Four M3 button head screws hold a thin plastic cover on a drone, and at each one this piece must take the screw's load past the plastic yet keep the cover from lifting. The cover's flange is 1.0 mm thick with a 6.6 mm hole, and lies on a flat plate with a 3.2 mm hole on the same axis; measured from that axis, the cover's wall begins to rise at 5.5 mm. The screw is tightened to 1 N m, the plastic has to slide a little as it warms in the sun, and 800 pieces are needed a year.

A screw at 1 N m pulls with about 1 / (0.2 × 0.003) = 1.7 kN, which would crush and crack the plastic. A turned aluminium collar carries it instead. Its 6 mm body round a 3.2 mm bore has 20 mm² of section, so it sees about 83 MPa.

The body is 1.1 mm high, 0.1 mm more than the flange. The plastic is therefore trapped but never squeezed. In the 6.6 mm hole it can shift 0.3 mm each way.

A rim 9 mm across and 1 mm thick holds the flange down. It still laps the plastic by 0.9 mm when the hole sits fully to one side, and its edge is 1 mm clear of the rising wall when the cover is centred. All diameters share one axis, so the piece is turned, drilled and parted off from bar.

The model, in build123d:

```python
"""Cover collar."""

from build123d import *

M3_CLEAR = 3.2
COVER_T = 1
COLLAR_D, COLLAR_H, COLLAR_RIM_D, COLLAR_RIM_T = 6, COVER_T + 0.1, 9, 1  # takes a cover screw's load past the plastic
ON_BASE = (Align.CENTER, Align.CENTER, Align.MIN)

with BuildPart() as collar:
    Cylinder(COLLAR_D / 2, COLLAR_H, align=ON_BASE)
    with Locations((0, 0, COLLAR_H)):
        Cylinder(COLLAR_RIM_D / 2, COLLAR_RIM_T, align=ON_BASE)
    Hole(M3_CLEAR / 2)

result = collar.part
```
